On a drone with two rows of three rotors, the middle rotors run above their neighbours. This piece joins a middle motor to the fuselage. Datum: the craft's middle, with heights from the ground.

- It starts between a bottom plate (top face 9, 2 mm thick, opening from 26.5 to 31, M3 screw from below at 35.5) and a deck (underside 34, 2 mm thick, opening from 28.5 to 36.5). Each opening is cut 0.15 longer than this for play, half at each end, and its width follows the chosen thickness.
- The deck ends at 40.
- The motor axis is at 168. Its 3 mm pad has its underside at 42, a 9 mm hole on the axis and M3 screws 9.5 mm inward and outward.
- A 2 mm brace crosses at right angles, mid-plane at 184.5. Its top bar spans heights 37 to 42, slides in from outside and must be clamped under the pad.
- Three leads are taped on at 66, in a 10 mm band.
- The motor pulls up with 45 N.
- 2,000 are needed a year.

The pad sits above the deck while the root sits below it, so the arm has to climb. A plate on edge can be cut to that path in one piece, with no riser or bend. It is 5 mm 7075-T6, thick enough for M3 threads in its edges. It is milled, and its corner reliefs admit a 1.5 mm cutter. A laser would leave fine cracks in this alloy's edges, and its tolerance of about 0.1 mm could swallow the step that clamps the brace.

From the 25 mm root it drops to a level waist 13.5 mm high, where the leads are taped. It then climbs between about 80 and 110 mm out, and ends 9 mm high under the motor. The waist's inner end works hardest: 45 N x 117 mm / 152 mm³ = 35 MPa.

A step at the tip takes the brace as it slides in, with a 4 mm toe beneath its top bar. The edge by the outer pad screw lies 0.1 mm low, so the screw clamps the brace first. A small tab in the pad's central hole locates the pad on the motor's axis.

The model, in build123d:

```python
"""Middle arm."""

import math
from build123d import *

SHEET, PAD, ARM = 2, 3, 5  # thickness of fuselage plates and braces, of the motor pads and of the arms
PLAY = 0.15
RELIEF = 0.8
KEEL = 9  # lower edge of arms and braces, which is the floor of the bay
BAY = 25
DECK = KEEL + BAY  # underside of the top deck
SPAN = 168  # from the middle to a motor, along and across
RISE = 24  # of the middle rotors over their neighbours
TIP = 9  # height of an arm under its motor
WAIST = 13.5  # height of an arm at its tape band
SEAT = KEEL + TIP  # underside of a corner pad
HIGH_SEAT = SEAT + RISE  # underside of a middle pad
BRACE = 184.5  # from the middle to the mid-plane of a brace
BRACE_IN, BRACE_OUT = BRACE - SHEET / 2, BRACE + SHEET / 2
TOE = 4  # height of the toe on which an arm carries the braces
NIP = 0.1  # an arm stands this far clear under its outer pad screw, which so clamps the braces between pad and toe
MIDDLE_ROOT, MIDDLE_TAB = 24, (28.5, 36.5)
MIDDLE_FOOT, MIDDLE_SCREW = (26.5, 31), 35.5
PAD_SCREW = 9.5  # each side of the motor's axis, along the arm
TAP_DRILL, PAD_THREAD, ROOT_THREAD, UNDER_THREAD = 2.5, 6, 7, 1  # M3 in the arm's edges: depths, and how much deeper it is drilled
SHAFT_HOLE = 9  # in a pad; it also takes the arm's locating tab


def bends(points, radii):
    """For each corner of a chain of points: where its rounding begins, its middle and where it ends."""
    for k, (here, radius) in enumerate(zip(points, radii)):
        if not radius:
            yield here, None, here
            continue
        back, on = (points[k - 1] - here).normalized(), (points[(k + 1) % len(points)] - here).normalized()
        half = math.radians(back.get_angle(on)) / 2
        leg = radius / math.tan(half)
        yield here + back * leg, here + (back + on).normalized() * (radius / math.sin(half) - radius), here + on * leg


def outline(corners):
    """A flat face through corners (x, y), rounded where a radius follows."""
    arcs = list(bends([Vector(*c[:2]) for c in corners], [c[2] if len(c) > 2 else 0 for c in corners]))
    edges = []
    for (start, middle, end), following in zip(arcs, arcs[1:] + arcs[:1]):
        if middle is not None:
            edges.append(Edge.make_three_point_arc(start, middle, end))
        edges.append(Edge.make_line(end, following[0]))
    return Face(Wire(edges))


def tab(start, end, shoulder, top):
    """Corners of a tab along an edge; its tip is eased to lead it into the slot."""
    return [(start, shoulder), (start, top, 0.5), (end, top, 0.5), (end, shoulder)]


def tab_reliefs(start, end, shoulder):
    """Centres of the notches that let a tab's shoulders seat."""
    return [(min(start, end) - RELIEF, shoulder), (max(start, end) + RELIEF, shoulder)]


def tapped(depth):
    """A blind M3 hole, down from the origin."""
    drilled = depth + UNDER_THREAD
    return turned([(0, 0), (1.5, 0), (1.5, -depth), (TAP_DRILL / 2, -depth), (TAP_DRILL / 2, -drilled), (0, -drilled - 0.3 * TAP_DRILL)])


def turned(profile):
    """The solid that a profile of (radius, z) sweeps about z."""
    with BuildPart() as solid:
        with BuildSketch(Plane.XZ):
            add(outline(profile))
        revolve(axis=Axis.Z)
    return solid.part


def arm_threads(root_screw, motor, seat):
    """An arm's tapped holes: x and y of the mouth, 1 if it opens upward, and the depth."""
    return [(root_screw, KEEL, -1, ROOT_THREAD), (motor - PAD_SCREW, seat, 1, PAD_THREAD), (motor + PAD_SCREW, seat - NIP, 1, PAD_THREAD - NIP)]


MIDDLE_THREADS = arm_threads(MIDDLE_SCREW, SPAN, HIGH_SEAT)


def arm(root, foot, head, lower_edge, upper_edge, motor, seat, threads, reliefs=()):
    """An arm lying flat: x runs from the craft's middle and y is the height over the ground."""
    half = math.sqrt(SHAFT_HOLE ** 2 - ARM ** 2) / 2 - PLAY / 2
    pilot = [(motor + half, seat - NIP), *tab(motor + half, motor - half, seat, seat + PAD / 2)[1:]]
    with BuildPart() as plate:
        with BuildSketch():
            add(outline([(root, KEEL, 0.5), *tab(*foot, KEEL, KEEL - SHEET), *lower_edge, *pilot, *upper_edge,
                         *tab(*head[::-1], DECK, DECK + SHEET), (root, DECK, 0.5)]))
            with Locations(*tab_reliefs(*foot, KEEL), *tab_reliefs(*head, DECK), *reliefs,
                           (motor - half - RELIEF, seat), (motor + half + RELIEF, seat - NIP)):
                Circle(RELIEF, mode=Mode.SUBTRACT)
        extrude(amount=ARM)
        for x, y, opens, depth in threads:
            add(Pos(x, y, ARM / 2) * Rot(-90 * opens, 0, 0) * tapped(depth), mode=Mode.SUBTRACT)
    return plate.part


under, shoulder = HIGH_SEAT - TIP, BRACE_IN - PLAY / 2
belly = [(81, KEEL, 10), (112, under - 2, 14), (150, under, 100)]
toe = [(BRACE_OUT + 1, under, 1), (BRACE_OUT + 1, under + TOE, 1), (shoulder, under + TOE), (shoulder, HIGH_SEAT - NIP)]
back = [(146, HIGH_SEAT, 100), (106, HIGH_SEAT - 1, 16), (76, KEEL + WAIST, 16), (46, KEEL + WAIST, 8), (41, DECK, 1.5)]

result = arm(MIDDLE_ROOT, MIDDLE_FOOT, MIDDLE_TAB, belly + toe, back, SPAN, HIGH_SEAT, MIDDLE_THREADS, [(shoulder, under + TOE + RELIEF)])
```
